Torque leaves a wrist joint through this part, from the gear into the next link. Zero is the gear's output face, positive toward the link.

The gear's output is a 45 mm disc with eight M3 threads on a 34 mm circle. Its 18 mm inner shaft turns a hundred times faster and stands 1 mm proud. The gear's fixed case lies at −1. The next link has a 66 mm socket, from 0 to 10, with eight radial M3 screws at 4.5, class 10.9, tightened to 1.4 N m. One slot in its wall, in line with a gear screw, takes a 4 mm pin that sets the angle. A 10 mm cable tube is glued into your part, with wires in its 8 mm bore.

Peak torque is 28 N m, and up to 43 when the brake catches. Six a year.

The joint has to come apart, yet must not shift when the brake catches. I make the flange a close spigot, 65.98 mm, and let the radial screws clamp the socket's wall on it. Each screw pulls about 1.4/(0.2 × 3 mm) = 2,300 N. Eight of them, at a friction of 0.15 and a radius of 33 mm, hold 92 N m against 43. The pin sits in a reamed hole and only sets the angle.

Spigot, pilot and bore are turned from 6061-T6 in one chucking, so the link runs true to the gear. The rim reaches 0.8 mm back over the 45 mm disc to centre on it, and stays 0.2 mm clear of the case.

The eight gear screws sit in pockets 4 mm deep, below the face, halfway between the radial ones. They carry the same torque at a radius of only 17 mm. At 1.4 N m they would hold 48 N m, too close to 43, so they must be class 12.9, tightened to 2 N m: about 3,300 N each, which holds 68 N m. A 20 mm relief, 1.5 mm deep, clears the fast shaft. The tube's seat ends at a lip with an 8 mm hole, eased by a 2.5 mm chamfer for the wires.

The part in build123d (millimetres):

```python
"""Small output flange. The gear's output face, the brief's zero, lies at z = 51; the link is toward +z."""

import math
from collections import namedtuple
from types import SimpleNamespace as Sizes
from build123d import *

SEAM = 1
RADIALS = 8
BOARD_T = 1.6
STAR_T = 1.5
SLIDE_T = 0.8
OUTPUT_RING_T = 5
OUTPUT_RING_GAP = 1.4
THRUST_T = 1
FRICTION_T = 0.5
PRESSURE_T = 0.8
SHIM_T = 0.3
HUB_L = 5
CLOCK_PIN = 4  # a pin in each spigot enters a slot in its socket, under the band
FIT = 0.04
SOCKET_FIT = 0.02  # clearance of a link's spigot: the radial screws (10.9; M4 at 3.2 N m, M3 at 1.4) clamp the socket's wall on it, dry
LARGE = Sizes(
    name="Large", rated=130, peak=157, d=120, end=61, branch_d=116, branch=76, rim=44, cap=68, cap_d=108, band=12.5, radial=6.5, step_d=113, socket=104, socket_depth=12, screw=4,
    gear_d=115, gear_flange=9, gear_pcd=102, gear_n=12, body_d=90, body=27.5, gear_out=21, gear_l=55.5, bore=29, shaft_d=35,
    out_d=76, out_pcd=57, in_d=42, in_pcd=35.5, gear_screw=16, out_screw=12, radial_screw=12, pin=12, pin_depth=8,
    stator_d=85, stack=23, winding=5.5, gap_d=63, rotor_bore=51, winding_d=82, stack_past=-1, rotor_screw=50, rear=-23,
    bearing=(50, 62, 6), preload=(56, 61.6, 0.5, 1), thrust=25, tube_bearing=(20, 27, 4), tube_wall=1.5, room_d=110, plate_d=100, post_r=46, post=15,
    star_d=78, star_root=60, wave=(46, 58, 0.6, 1.4), squeeze=150, hub_flats=43.5, motor_ring=(44, 56), output_ring=45, head_r=18.4, way=(49.5, 28, 14, -44), shift=0,
    coil=(14, 16, 28), coil_watts=(12, 1), brake_pin=(5, 20), brake_r=37, brake_angle=180, brake_ears=16,
    amps=21, wire=2.5, bus=2.5, phase_wire=2.8, lead_r=45, lead_hole=7.5, lead_angle=257, edge_r=52.7, loop=19,
    plug=23, plug_in=10, plug_z=2.6, phase_z=4.1, power_pitch=5, phase_pitch=6.2, notch=5.5, bus_ports=((38, -6), (10, 43)), brake_port=(38, 212),
    branch_port=((48, 12.5), -35), tube_port=((-27.5, 17.5), 215), plus_side=-1, motor_port=(50, -45))
SMALL = Sizes(
    name="Small", rated=14, peak=28, d=78, end=50, branch_d=76, branch=49, rim=29.5, cap=52, cap_d=70, band=9.5, radial=4.5, step_d=73, socket=66, socket_depth=10, screw=3,
    gear_d=74, gear_flange=7, gear_pcd=64, gear_n=8, body_d=54, body=26, gear_out=19, gear_l=52.5, bore=14, shaft_d=18,
    out_d=45, out_pcd=34, in_d=27, in_pcd=20.5, gear_screw=12, out_screw=10, radial_screw=10, pin=8, pin_depth=5,
    stator_d=50, stack=14, winding=3.5, gap_d=37, rotor_bore=30, winding_d=48, stack_past=2, rotor_screw=35, rear=-17,
    bearing=(25, 32, 4), preload=(27.5, 31.6, 0.25, 1), thrust=12, tube_bearing=(10, 15, 4), tube_wall=1, room_d=71, plate_d=66, post_r=29.5, post=10,
    star_d=51.5, star_root=36, wave=(29, 34.6, 0.3, 1.4), squeeze=30, hub_flats=27, motor_ring=(27, 35), output_ring=30, head_r=11.2, way=(32.5, 22, 8, -28), shift=0,
    coil=(11, 12, 20), coil_watts=(8, 0.6), brake_pin=(4, 14), brake_r=24.7, brake_angle=58, brake_ears=20,
    amps=4, wire=1.6, bus=2, phase_wire=1.2, lead_r=29, lead_hole=4.5, lead_angle=145, edge_r=34.2, loop=14,
    plug=8, plug_in=0, plug_z=1, phase_z=1, power_pitch=2, phase_pitch=2, notch=4.2, bus_ports=((21, -7), (2, -21)), brake_port=(23, 208),
    branch_port=((31.8, 10), 0), tube_port=((0, 17.2), 270), plus_side=1, motor_port=(32.2, 0))
PLATE_FLANGE = 3
PLATE_BOSS = 1
PLATE_LIP = 1
LOWER_POST = 12
for j in (LARGE, SMALL):
    j.out = j.end + SEAM  # the gear's output face
    j.seat = j.out - j.gear_out
    j.input = j.out + 1 - j.gear_l
    j.stack_top = j.input + j.stack_past
    j.collar = max(j.input + 2.5, j.stack_top + 1.5)  # the rotor shaft's end at the gear
    j.lip = j.rear - j.bearing[2] - j.preload[3]  # the preload washer's seat in the end plate
    j.shelf = j.lip - PLATE_LIP + PLATE_BOSS + PLATE_FLANGE  # the end plate's seat
    j.tail = j.lip - PLATE_LIP - 0.5  # the rotor shaft's end
    j.star = j.tail - THRUST_T - FRICTION_T - STAR_T  # the brake ring's far face
    j.pressure = j.star - FRICTION_T - PRESSURE_T  # the pressure plate's far face
    j.spring = j.pressure - j.wave[3] - SHIM_T  # the hub's flange
    j.hub = j.tail - THRUST_T - HUB_L  # the seat of the rotor's screws
    j.board = j.shelf - PLATE_FLANGE - LOWER_POST
    j.tube_end = j.board - BOARD_T - OUTPUT_RING_GAP - OUTPUT_RING_T
    j.boss = j.board - BOARD_T - j.post  # the cap's screw bosses
COARSE = {2: 0.4, 3: 0.5, 4: 0.7, 5: 0.8, 6: 1, 8: 1.25, 12: 1.75}
CLEAR = {2: 2.4, 3: 3.4, 4: 4.5, 5: 5.5, 6: 6.6, 8: 9}
Drilling = namedtuple("Drilling", "at along d depth tap thread sink ream pocket fine", defaults=(0, 0, 0, False, None, 0))


def polar(r, angle, *z):
    return (r * math.cos(math.radians(angle)), r * math.sin(math.radians(angle)), *z)


def spaced(n, first=None):
    """n even angles, straddling the x axis unless the first is given."""
    return [(180 / n if first is None else first) + 360 * k / n for k in range(n)]


def tapped(at, along, m, thread, through=False):
    depth = thread + (0 if through else 3 * COARSE[m])
    return Drilling(at, along, {8: 6.8}.get(m, round(m - COARSE[m], 2)), depth, m, thread)


def clearance(at, along, m, depth, sunk=None, pocket=None):
    """A screw's hole; sunk: how far a countersunk head lies below the face; pocket: depth of a counterbore."""
    return Drilling(at, along, CLEAR[m], depth, sink=0 if sunk is None else 2.24 * m + 2 * sunk, pocket=pocket and (1.5 * m + 2, pocket))


def reamed(at, along, d, depth):
    return Drilling(at, along, d, depth, ream=True)


def drill(holes):
    """Cuts the holes into the part that is being built."""
    tools = []
    for h in holes:
        r = h.d / 2
        side = [(h.tap / 2, -1), (h.tap / 2, h.thread), (r, h.thread)] if h.tap else [(r, -1)]
        if h.sink:
            side = [(h.sink / 2, -1), (h.sink / 2, 0), (r, h.sink / 2 - r)]
        if h.pocket:
            side = [(h.pocket[0] / 2, -1), (h.pocket[0] / 2, h.pocket[1]), (r, h.pocket[1])]
        side = side[:2] if h.tap and h.thread >= h.depth else side + [(r, h.depth)]
        tip = h.depth + 0.3 * h.d * h.ream
        outline = Wire.make_polygon([(x, 0, z) for x, z in [(0, -1), *side, (0, tip)]])
        tools.append(Plane(h.at, z_dir=h.along).location * Solid.revolve(Face(outline), 360, Axis.Z))
    add(tools, mode=Mode.SUBTRACT)


def outline(corners, plane=Plane.XY):
    """A closed sketch through corners (u, v); a third number chamfers that corner, or rounds it if negative."""
    points, rounds = [], []
    for before, corner, after in zip(corners[-1:] + corners[:-1], corners, corners[1:] + corners[:1]):
        here, size = Vector(corner[:2]), corner[2] if len(corner) > 2 else 0
        points += [here + (Vector(other[:2]) - here).normalized() * size for other in (before, after)] if size > 0 else [here]
        rounds += [(here, -size)] * (size < 0)
    with BuildSketch(plane) as sketch:
        Polygon(*[(p.X, p.Y) for p in points][::1 if sum(p.cross(q).Z for p, q in zip(points, points[1:] + points[:1])) > 0 else -1], align=None)
        for here, radius in rounds:
            fillet(sketch.vertices().sort_by_distance(here)[0], radius)
    return sketch.sketch


def half_section(*corners):
    """The sketch (radius, z) of a round piece."""
    return outline(list(corners), Plane.XZ)


def spigot_holes(j, z, wall=None):
    return [tapped(polar(j.socket / 2, a, z), polar(-1, a, 0), j.screw, wall or j.radial_screw - 2.5, through=bool(wall)) for a in spaced(RADIALS)]


def pin_hole(j, z, angle=0):
    """The seat of a spigot's clocking pin."""
    return [reamed(polar(j.socket / 2, angle, z), polar(-1, angle, 0), CLOCK_PIN - 0.02, j.pin_depth)]


def output_holes(j):
    grip = j.out_screw - j.screw - 1
    return [clearance(polar(j.out_pcd / 2, a, j.out + j.socket_depth), (0, 0, -1), j.screw, j.socket_depth + 1, pocket=j.socket_depth - grip) for a in spaced(j.gear_n, 0)]


j = SMALL

r, top, low, tube = (j.socket - SOCKET_FIT) / 2, j.out + j.socket_depth, j.out - SLIDE_T, j.tube_bearing[0] / 2
with BuildPart() as flange:
    revolve(half_section((r, low, 0.3), (r, top, 0.8), (tube - j.tube_wall, top, 2.5), (tube - j.tube_wall, top - 4), (tube + FIT / 2, top - 4), (tube + FIT / 2, j.out + 1.5, 0.3),
                         (j.shaft_d / 2 + 1, j.out + 1.5), (j.shaft_d / 2 + 1, j.out), ((j.out_d + FIT) / 2, j.out), ((j.out_d + FIT) / 2, low)), Axis.Z)
    drill(output_holes(j) + spigot_holes(j, j.out + j.radial) + pin_hole(j, j.out + j.radial))

result = flange.part
```
